A gear motor closes the two jaws of a robot's hand by driving a pair of opposed racks, and the pinion between them is needed 600 times a year. The motor's 6 mm shaft has a flat 0.5 mm deep along its last 12 mm; measured from where that flat begins, the racks lie at 5.3 to 9 mm, with their pitch lines 5 mm either side of the shaft, module 0.5 and 20° pressure angle. The motor gives 0.7 N m at 35 rpm and 1 N m for a moment, the jaws reverse at every grip, and there is no room for a screw from the side.

Pitch lines 5 mm from the axis and module 0.5 settle the gear: 10 / 0.5 = 20 teeth, enough to cut without undercutting. The torque splits over two racks, 1 / 0.005 / 2 = 100 N each, but when one jaw is stopped before the other, its rack takes all 200 N. On a face 3.3 mm wide that bends a tooth with about 200 / (3.3 × 0.5 × 0.32) = 379 MPa. Brass would yield, and so would normalised C45 at about 340 MPa, so I use cold-drawn C45, which yields at about 500 MPa.

With no space for a set screw, the bore is broached to the shaft's D shape and carries the torque itself. Retaining compound keeps the pinion from creeping along.

Below the teeth a 5.5 mm long hub reaches down to the start of the flat, which sets the height. The teeth then lie 0.2 mm inside both faces of the racks. The hub is 8.6 mm across, just under the 8.75 mm root circle, so the hob runs out freely over it.

CAD program (FreeCAD, mm):

```python
"""Pinion. z runs along the motor's shaft toward its end; the shaft's flat begins at z = 133.5."""

import math
import FreeCAD as App
import Part
from FreeCAD import Vector


class Turned:
    """A round piece along z from start: each step is (diameter, the z where it ends)."""
    def __init__(self, start, outside, inside):
        self.start = start
        self.outside = outside
        self.inside = inside


def polar(r, angle):
    return Vector(r * math.cos(math.radians(angle)), r * math.sin(math.radians(angle)), 0)


SIDES = (1, -1)  # the two flanks of a tooth gap
FIT = 0.03
EDGE = 0.3
SHAFT_FLAT = 0.5
GEAR_SHAFT = 6
GEAR_SHAFT_L = 21
GEAR_FLAT_L = 12
CARRIAGE_Z = (2, 10)
HAND_FLOOR = 86
PILLAR_L = 40
PILLAR_SEAT = 1.5
GUIDE_Z = HAND_FLOOR - PILLAR_SEAT + PILLAR_L
GUIDE_T = 5.3
RAIL_EDGE = 1
GUIDE_TOP = GUIDE_Z + GUIDE_T
RAIL_Z = GUIDE_TOP - RAIL_EDGE
MODULE = 0.5
PINION_TEETH = 20
BACKLASH = 0.05
RACK_T = 3.7
PINION_R = MODULE * PINION_TEETH / 2
RACK_Z = RAIL_Z + CARRIAGE_Z[1]
RACK_TOP = RACK_Z + RACK_T
PINION_Z = (GUIDE_Z + GEAR_SHAFT_L - GEAR_FLAT_L, RACK_Z + 0.2, RACK_TOP - 0.2)
PINION = Turned(PINION_Z[0], [(8.6, PINION_Z[1]), (2 * (PINION_R + MODULE), PINION_Z[2])], [(GEAR_SHAFT - 2 * SHAFT_FLAT, PINION_Z[2])])


def along_z(face, z0, z1):
    """Extrudes a face of (x, y) from z0 to z1."""
    return face.translated(Vector(0, 0, z0)).extrude(Vector(0, 0, z1 - z0))


def turned_section(piece):
    """The half section of a turned piece, with a lead-in chamfer on every outer corner."""
    def stairs(steps):
        starts = [piece.start] + [z for _, z in steps]
        return [Vector(d / 2, 0, z) for (d, z1), z0 in zip(steps, starts) for z in (z0, z1)]
    corners = stairs(piece.outside) + stairs(piece.inside)[::-1]
    section = []
    for before, p, after in zip(corners[-1:] + corners, corners, corners[1:] + corners[:1]):
        size = min(EDGE, 0.3 * (p - before).Length, 0.3 * (after - p).Length)
        outer = (p - before).cross(after - p).y < 0
        section += [p + (q - p) * (size / (q - p).Length) for q in (before, after)] if outer else [p]
    return Part.Face(Part.makePolygon(section + section[:1]))


def turned(piece):
    return turned_section(piece).revolve(Vector(0, 0, 0), Vector(0, 0, 1), 360)


def gear_shaft_section(play=0):
    r = (GEAR_SHAFT + play) / 2
    y = r - SHAFT_FLAT
    x = math.sqrt(r**2 - y**2)
    left, right = Vector(-x, y, 0), Vector(x, y, 0)
    arc = Part.Arc(left, Vector(0, -r, 0), right).toShape()
    return Part.Face(Part.Wire([arc, Part.makeLine(right, left)]))


base, tip, root = PINION_R * math.cos(math.radians(20)), PINION_R + MODULE + 0.1, PINION_R - 1.25 * MODULE


def involute(a):
    return math.tan(a) - a


def flank(r, side):
    half = (math.pi * MODULE / 2 + BACKLASH) / (2 * PINION_R) + involute(math.acos(min(base / r, 1))) - involute(math.radians(20))
    return polar(r, side * math.degrees(half))


flanks = [Part.Arc(*[flank(r, side) for r in (base, PINION_R, tip)]).toShape() for side in SIDES]
bottom = Part.makePolygon([flank(base, 1), flank(root, 1), flank(root, -1), flank(base, -1)])
mouth = Part.makeLine(flank(tip, -1), flank(tip, 1))
gap = along_z(Part.Face(Part.Wire([bottom, flanks[1], mouth, flanks[0]])), *PINION_Z[1:])
gaps = [gap.rotated(Vector(0, 0, 0), Vector(0, 0, 1), (i + 0.5) * 360 / PINION_TEETH) for i in range(PINION_TEETH)]

pinion = turned(PINION)
pinion = pinion.cut(along_z(gear_shaft_section(FIT), PINION_Z[0], PINION_Z[2]))
pinion = pinion.cut(gaps)

result = pinion
Part.show(result)
```
